- Carries current, gas and wire from a robot's torch mount to the contact tip, and aims the tip.
- Datum: rear end and axis of the part.
- Rear: slides into a 16.03 mm bore, sealed by an O-ring 13.5 mm from the end. From 17 to 114 mm an insulating body with a 16.25 bore is glued on.
- A 4 mm ceramic pin, 52 mm from the end on the side the tip points to, fixes its turn; the pin's foot stands 6.4 mm from the axis.
- Front: an insulator with an M16 × 1 socket 16 deep goes on the outside, and a tip holder with a 10 mm long M10 × 1 stud into the inside.
- These put the wire point 82 mm past the front end. It should lie about 280 mm ahead and 120 below the rear end, aimed 45° down.
- A 3.8 mm wire liner runs inside, with gas around it.
- 350 A at 80% duty, beside the arc; 1500 a year.

One copper tube can do all three jobs: the wall carries current, and the bore carries liner and gas. The mount sets the outside at 16 mm. A 9 mm bore is the tapping size for M10 × 1, so the front needs no boring. It also leaves 52 mm² round the liner for gas.

The 3.5 mm wall has 137 mm². At 313 A r.m.s. that is 2.3 A/mm², and about 3 W over the whole neck. Where both threads overlap, some 93 mm² remain, at 3.4 A/mm².

The tube is bent once, by 45° at 60 mm radius. That is gentle for the wire, and the thick wall keeps the tube round. The rear leg is 134 mm, so the bend starts 20 mm clear of the glued body. A 62 mm front leg puts the wire point 278 ahead and 119 below.

The outer thread is 18 mm long and the inner one 12. The key hole is drilled only 1.6 mm deep at its full width, so gas can't leak there.

The O-ring stands about 0.3 mm into the mount's bore, and a square edge could cut it on the way in, so that gas leaks. The rear edge therefore tapers from 16 to 15 mm over the last 1.5 mm, smooth and without burrs. Its end enters the ring with about 0.2 mm to spare all round.

The part in build123d (millimetres):

```python
"""Torch neck."""

import math
from collections import namedtuple
from build123d import *

LEAD_IN = 0.5
DRILL_POINT = 140
ORIGIN_BLADE = 2
TORCH_KEY_AT = 136
TORCH_KEY_FOOT = 6.4
NECK_D, NECK_WALL, NECK_FROM, NECK_STRAIGHT, NECK_BEND, NECK_R, NECK_END = 16, 3.5, 84, 134, 45, 60, 62
TIP_THREAD = (10, 1, 10)  # thread, pitch, long
REAR_TAPER = (15, 1.5)  # end diameter, long; smooth and without burrs, for the mount's O-ring
PX = (1, 0, 0)
PY = (0, 1, 0)
PZ = (0, 0, 1)
NZ = (0, 0, -1)
NECK_TIP = Pos(NECK_STRAIGHT, 0, -NECK_R) * Rot(0, NECK_BEND, 0) * Pos(NECK_END, 0, NECK_R)


def spot(way, level, u=0, v=0):
    """The point (u, v) of the plane square to way: (y, z), (x, z) or (x, y)."""
    return (level, u, v) if way[0] else (u, level, v) if way[1] else (u, v, level)


def polar(radius, angle, centre=(0, 0)):
    return centre[0] + radius * math.cos(math.radians(angle)), centre[1] + radius * math.sin(math.radians(angle))


def facing(way, level, u=0, v=0, turn=0):
    """The place of a piece whose z points along way."""
    return Plane(spot(way, level, u, v), x_dir=PY if way[0] else PX, z_dir=way).location * Rot(0, 0, turn)


def tangents(rim):
    """For each circle of a rim: where the outline meets it, its middle on it, and where it leaves."""
    normals = []
    for (u, v, r), (p, q, s) in zip(rim, rim[1:] + rim[:1]):
        normals.append(math.degrees(math.atan2(q - v, p - u) - math.acos((r - s) / math.hypot(p - u, q - v))))
    out = []
    for (u, v, r), a, b in zip(rim, normals[-1:] + normals, normals):
        sweep = (b - a) % 360 if r > 0 else -((a - b) % 360)
        out.append([polar(r, angle, (u, v)) for angle in (a, a + sweep / 2, b)])
    return out


def outline(rim, way=PZ, level=0):
    """The face inside a rim, looking along way."""
    if len(rim) == 1:
        return Face(Wire.make_circle(rim[0][2], Plane(facing(way, level, *rim[0][:2]))))
    marks = [[spot(way, level, *p) for p in three] for three in tangents(rim)]
    edges = []
    for circle, here, there in zip(rim, marks, marks[1:] + marks[:1]):
        if circle[2]:
            edges.append(Edge.make_three_point_arc(*here))
        edges.append(Edge.make_line(here[2], there[0]))
    face = Face(Wire(edges))
    return face if face.normal_at().dot(Vector(way)) > 0 else -face


def prism(rim, way, start, end):
    return Solid.extrude(outline(rim, way, start), Vector(spot(way, end - start)))


def rod(d, way, start, end, centre=(0, 0)):
    return prism([(*centre, d / 2)], way, start, end)


Flat = namedtuple("Flat", "name way level rim high")
Pocket = namedtuple("Pocket", "name way level rim high island", defaults=[None])
Holes = namedtuple("Holes", "name way level spots d depth kind pitch turn", defaults=["drill", 0, 0])  # turn: about the piece's z
Notch = namedtuple("Notch", "name way level start end depth wide", defaults=[ORIGIN_BLADE])


def drilled_depth(holes):
    return holes.depth + {"tap": 2 * holes.pitch, "ream": 1.5}.get(holes.kind, 0)


def cutters(feature):
    """The solids that one feature takes away."""
    f, out = feature, sum(feature.way)
    if isinstance(f, (Flat, Pocket)):
        room = prism(f.rim, f.way, f.level, f.level + out * f.high)
        return [room.cut(prism(f.island, f.way, f.level - out, f.level + out * (f.high + 1))) if isinstance(f, Pocket) and f.island else room]
    if isinstance(f, Notch):
        return [prism([(*f.start, f.wide / 2), (*f.end, f.wide / 2)], f.way, f.level - out * f.depth, f.level + out)]
    r = f.d / 2
    if isinstance(f, Holes):
        core = {"tap": r - f.pitch / 2, "ream": r - 0.1}.get(f.kind, r)
        deep = drilled_depth(f)
        point = 0 if f.kind == "seat" else core / math.tan(math.radians(DRILL_POINT / 2))
        side = [(r, 0), (r, -f.depth), *([(core, -f.depth), (core, -deep)] if core < r else []), (0, -deep - point)]
    else:
        side = [*([(r + LEAD_IN, 0), (r, -LEAD_IN)] if f.fit else [(r, 0)]), (r, -f.depth), (0, -f.depth)]
    tool = Solid.revolve(Face(Wire.make_polygon([(0, 0, 0), *((x, 0, z) for x, z in side)])), 360, Axis.Z)
    return [tool.moved(Rot(0, 0, f.turn if isinstance(f, Holes) else 0) * facing(f.way, f.level, *p, turn=7)) for p in (f.spots if isinstance(f, Holes) else [f.centre])]


def machine(features):
    """Cuts the features, one after the other, from the part that is being built."""
    for feature in features:
        add(cutters(feature), mode=Mode.SUBTRACT, clean=False)


NECK_CUTS = [Holes("key pin", NZ, -NECK_D / 2, [(TORCH_KEY_AT - NECK_FROM, 0)], 4, NECK_D / 2 - TORCH_KEY_FOOT)]


def swan_neck(outside, bore, start, last):
    with BuildPart() as neck:
        with BuildLine(Plane.XZ):
            run = Line((start, 0), (NECK_STRAIGHT, 0))
            bend = JernArc(run @ 1, run % 1, NECK_R, -NECK_BEND)
            Line(bend @ 1, bend @ 1 + (bend % 1) * last)
        with BuildSketch(Plane.YZ.offset(start)):
            Circle(outside / 2)
            Circle(bore / 2, mode=Mode.SUBTRACT)
        sweep()
    return neck.part


def taper_cutter(d, end, long):
    """What is turned off a rod of d to taper its rear end; it reaches past the metal both ways."""
    drop = (d - end) / 2
    side = [(-long, d / 2 - 2 * drop), (2 * long, d / 2 + drop), (-long, d / 2 + drop)]
    return Solid.revolve(Face(Wire.make_polygon([(x, 0, r) for x, r in side])), 360, Axis.X)


with BuildPart() as neck:
    add(swan_neck(NECK_D, NECK_D - 2 * NECK_WALL, 0, NECK_END))
    add(taper_cutter(NECK_D, *REAR_TAPER), mode=Mode.SUBTRACT)
    add(rod(TIP_THREAD[0], PX, -TIP_THREAD[2] - 2, 1).moved(NECK_TIP), mode=Mode.SUBTRACT)
    machine(NECK_CUTS)

result = neck.part
```
